Please design the door under a robot's battery box. It holds in four AA cells (14.5 mm across, 30 g each) and opens without tools, with 10 N at most.

Heights are from the box's rim, distances forward from the rear ledges' front edge.
- Box: 65 mm wide outside, 60.8 inside; front wall from 58.2 to 59.9 forward.
- Cell axes: 7.4 up, 15 apart.
- Rear ledges: at the middle and 27 mm either side, tops 1.3 up, 1.6 deep, reached through windows 5.4 wide and 3 high.
- Front: a shaft 9.8 wide, from 57.5 to 63.7 forward, free to 18 up. Its front edge is a floor whose top is 8.0 up.
- Two contact plates on the front wall, from 1.8 to 28.2 mm either side of the middle, end 3.0 up and need a stop beneath. Their inner 3.1 mm stand in the back of the shaft, up to 58.3 forward.

Nothing may hang more than 2.5 mm below the rim. The robot falls 750 mm now and then. 20,000 a year.

With ledges at one end and a catch floor at the other, the door can hook in and swing shut, with no hinge pin. I mould it in ABS and leave nothing beneath the hooks or barbs so that the mould needs no slides.

The plate is 1.5 mm thick. Three hooks, 4.6 mm wide, reach 1.4 mm over the ledges with 0.2 mm of play.

The barbs sit only 8.3 mm above the rim. A straight 1.5 mm leg that short, bent 0.8 mm, would strain 2.6%. So the latch is a U, which goes up the shaft and back down, and two barbs on its free leg catch by 0.8 mm. A tab under that leg takes the finger.

Ribs 1 mm thick and 3 mm high stand between the cells, with saddles of 7.6 mm radius under them. Two lips end 0.3 mm under the contact plates. In a hard fall the U may yield, so that needs a test.

The model, in CadQuery:

```python
"""Battery cover, placed as in the robot: the box's rim is at z = 6.5,
the rear ledges' front edge is at y = 41.9, and forward is -y."""

import math

import cadquery as cq

DRAFT, SHUT_OFF = 0.5, 3  # degrees: on walls, and where the halves of a mould meet in an opening
PLAY = 0.1
AXLE_Z = 19.5
MOTOR_H = 10
DECK_Z = 24.5
BAY_REAR = 43.6
LANE = 15
RIM_Z = 6.5
CELL_Z = 13.9
ROOM_X = 30.4
ROOM_FRONT = -16.3
LANES = [LANE * (i - 1.5) for i in range(4)]
FLOOR_Z = AXLE_Z - MOTOR_H / 2
RECESSES = (-27, 0, 27)
NOTCH_W = 9.8
LEDGE_Y, LEDGE_Z, WINDOW_Z, HOOK_W, HOOK_T, HOOK_END = 41.9, 7.8, 9.5, 4.6, 1.2, 43.3
COVER_X, COVER_FRONT, COVER_T, COVER_REAR, TOE_Z = 32.3, -18, 1.5, LEDGE_Y - 2 * PLAY, LEDGE_Z + 2 * PLAY
RIB_T, RIB_H, RIB_FRONT, SADDLE_YS, SADDLE_R = 1, 3, -12, (-3, 28), 7.6
LATCH_W, LATCH_T, LATCH_R, LATCH_Y, LATCH_Z, LATCH_FRONT = 9.8, 1.5, 2, -18.7, 21, -21.5
BARB_W, BARB_H, BARB_Y, BARB_Z = 2.2, 3.5, -22.6, FLOOR_Z + 3 * PLAY  # a catch of 0.8
THUMB_W, THUMB_T, THUMB_Z = 6.4, 1.1, 9.5


def latch_taper():
    """The wedge whose flanks are the sides of the latch."""
    foot = LATCH_W / 2
    head = foot - DECK_Z * math.tan(math.radians(SHUT_OFF))
    return (
        cq.Workplane("XZ", origin=(0, 0, RIM_Z - COVER_T))
        .polyline([(-foot, 0), (foot, 0), (head, DECK_Z), (-head, DECK_Z)])
        .close()
        .extrude(BAY_REAR)
    )


# Ribs between the cells, and two rows of saddles under them
ribs = (
    cq.Workplane("XY", origin=(0, 0, RIM_Z))
    .pushPoints([(0, y) for y in SADDLE_YS])
    .rect(2 * (ROOM_X - PLAY), RIB_T)
    .extrude(RIB_H, taper=DRAFT)
    .pushPoints([(x, (RIB_FRONT + SADDLE_YS[1]) / 2) for x in (-LANE, 0, LANE)])
    .rect(RIB_T, SADDLE_YS[1] - RIB_FRONT)
    .extrude(RIB_H, taper=DRAFT)
)
for x in LANES:
    cell = cq.Workplane("XZ", origin=(x, 0, CELL_Z)).circle(SADDLE_R).extrude(BAY_REAR, both=True)
    ribs = ribs.cut(cell)

# Plate, with two lips that stand behind the box's front wall and under its contact plates
plate = cq.Sketch().rect(2 * COVER_X, COVER_REAR - COVER_FRONT).vertices().fillet(1)
cover = (
    cq.Workplane("XY", origin=(0, (COVER_FRONT + COVER_REAR) / 2, RIM_Z))
    .placeSketch(plate)
    .extrude(-COVER_T, taper=DRAFT)
    .union(ribs)
)
lip_x = (NOTCH_W + ROOM_X - 2) / 2
lips = (
    cq.Workplane("XY", origin=(0, ROOM_FRONT + RIB_T / 2, RIM_Z))
    .pushPoints([(-lip_x, 0), (lip_x, 0)])
    .rect(ROOM_X - 2 - NOTCH_W, RIB_T)
    .extrude(WINDOW_Z - RIM_Z - 3 * PLAY, taper=DRAFT)
)
cover = cover.union(lips)

# Hooks, which lie on the ledges in the rear wall
for x in RECESSES:
    hook = (
        cq.Workplane("YZ", origin=(x, 0, 0))
        .polyline([
            (COVER_REAR - 3, RIM_Z), (COVER_REAR, RIM_Z), (COVER_REAR, TOE_Z), (HOOK_END, TOE_Z),
            (HOOK_END, TOE_Z + HOOK_T), (COVER_REAR - HOOK_T, TOE_Z + HOOK_T),
        ])
        .close()
        .extrude(HOOK_W / 2, both=True)
    )
    cover = cover.union(hook)

# U latch with two barbs, and the thumb tab under them
inner_r = LATCH_R - LATCH_T
latch = (
    cq.Workplane("YZ")
    .moveTo(COVER_FRONT + LATCH_T, RIM_Z - COVER_T)
    .lineTo(LATCH_Y + LATCH_R, LATCH_Z)
    .threePointArc((LATCH_Y, LATCH_Z + LATCH_R), (LATCH_Y - LATCH_R, LATCH_Z))
    .lineTo(LATCH_FRONT, BARB_Z)
    .lineTo(LATCH_FRONT + LATCH_T, BARB_Z)
    .lineTo(LATCH_Y - inner_r, LATCH_Z)
    .threePointArc((LATCH_Y, LATCH_Z + inner_r), (LATCH_Y + inner_r, LATCH_Z))
    .lineTo(COVER_FRONT, RIM_Z - COVER_T)
    .close()
    .extrude(LATCH_W, both=True)
)
for side in (-1, 1):
    barb = (
        cq.Workplane("YZ", origin=(side * (LATCH_W / 2 - BARB_W - 0.5), 0, 0))
        .polyline([
            (BARB_Y, BARB_Z), (LATCH_FRONT + 0.5, BARB_Z),
            (LATCH_FRONT + 0.7, BARB_Z + BARB_H), (BARB_Y, BARB_Z + 0.3),
        ])
        .close()
        .extrude(side * LATCH_W / 2)
    )
    latch = latch.union(barb)
latch = latch.intersect(latch_taper())

thumb = (
    cq.Workplane("XY", origin=(0, LATCH_FRONT + THUMB_T / 2, BARB_Z))
    .rect(THUMB_W, THUMB_T)
    .extrude(THUMB_Z - BARB_Z, taper=DRAFT)
)
cover = (
    cover.union(latch)
    .union(thumb)
    .edges(cq.selectors.NearestToPointSelector((0, COVER_FRONT + LATCH_T, RIM_Z)))
    .fillet(0.8)
)

result = cover
```
